The outer end of each quadcopter arm is an open sleeve with electronics inside. It needs a closure that keeps rain and grit out and comes off for repairs.

Datum: the sleeve's end face, on its axis. The sleeve is 38 mm outside and 32 mm inside. A 3.4 mm hole in its side wall, on the right as you look at the end and 4.5 mm in from it, takes a 2.9 × 9.5 mm tapping screw. On top, a quarter turn from that screw, is a 9 mm hole whose centre is 9 mm in from the end; three motor leads come down through it and turn inward. A rubber grommet seals them in the hole; its inner lip is 10.8 mm across and stands 2.5 mm into the bore. They must not be pinched.

The part sits in the rotor's wash, with no load but an occasional knock. Its outside should look finished. We build 80 a year.

For a light cover with a boss and a notch, 80 a year, I print PA12 and paint it.

A plug 9 mm deep and 31.6 mm across enters the bore with 0.4 mm of play. Outside, a dome 5 mm high runs out to the sleeve's full 38 mm, so the joint is flush to the 0.2 mm that the screw draws the plug aside. A knock finds only the blunt corner, about 111°, where the dome meets its rim.

The screw passes 3 mm of sleeve and has 6.5 mm left. The plug's wall is under 2 mm, so I add a boss behind it that makes 6.8 mm of nylon for the thread, with a 2.3 mm pilot hole.

The lead hole reaches to 4.5 mm from the end, so a plain plug would cover half of it. I cut a notch 12 mm wide in the plug's top, up to 3.5 mm from the end face. The whole hole stays open with a millimetre to spare. The grommet's lip is wider: with the plug drawn aside, it clears the notch's nearer side by 0.4 mm and its end by only 0.1 mm, where a touch just presses on rubber.

CAD program (build123d, mm):

```python
"""Tip cap."""

from build123d import *

LOW = (Align.CENTER, Align.CENTER, Align.MIN)
LEAD = 0.5  # lead-in chamfers
PILOT = 2.3  # for 2.9 tapping screws in nylon
GAP = 0.4
TUBE_D = 38
SLEEVE_BORE = 32
TIP_L = 54
LEAD_X = 45
LEAD_HOLE = 9
CAP_SCREW_X = 49.5
CAP_PLUG = 9
CAP_DOME = 5


def facing(at, way):
    """A place whose z points along way."""
    return Location(Plane(Vector(at), z_dir=Vector(way)))


def rod(at, way, d, length, mode=Mode.ADD):
    with Locations(facing(at, way)):
        Cylinder(d / 2, length, align=LOW, mode=mode)


def slab(xs, ys, zs, mode=Mode.ADD):
    with Locations([(sum(xs) / 2, sum(ys) / 2, sum(zs) / 2)]):
        Box(*(abs(b - a) for a, b in (xs, ys, zs)), mode=mode)


outer, plug, room = TUBE_D / 2, (SLEEVE_BORE - GAP) / 2, SLEEVE_BORE / 2 - 2
with BuildPart() as cap:
    with BuildSketch(Plane.XZ):
        with BuildLine():
            Polyline((1, 0), (1, room), (-CAP_PLUG, room), (-CAP_PLUG, plug - LEAD), (LEAD - CAP_PLUG, plug), (0, plug), (0, outer), (1.5, outer))
            TangentArc((CAP_DOME, 0), (1.5, outer), tangent=(0, 1))
            Line((CAP_DOME, 0), (1, 0))
        make_face()
    revolve(axis=Axis.X)
    slab((-CAP_PLUG, 1), (room - 5, room + 1), (-4, 4))  # boss for its screw
    slab((-CAP_PLUG, LEAD_X + LEAD_HOLE / 2 + 1 - TIP_L), (-6, 6), (10, outer), Mode.SUBTRACT)  # way for the motor leads
    rod((CAP_SCREW_X - TIP_L, outer, 0), (0, -1, 0), PILOT, 12, Mode.SUBTRACT)

result = cap.part
```
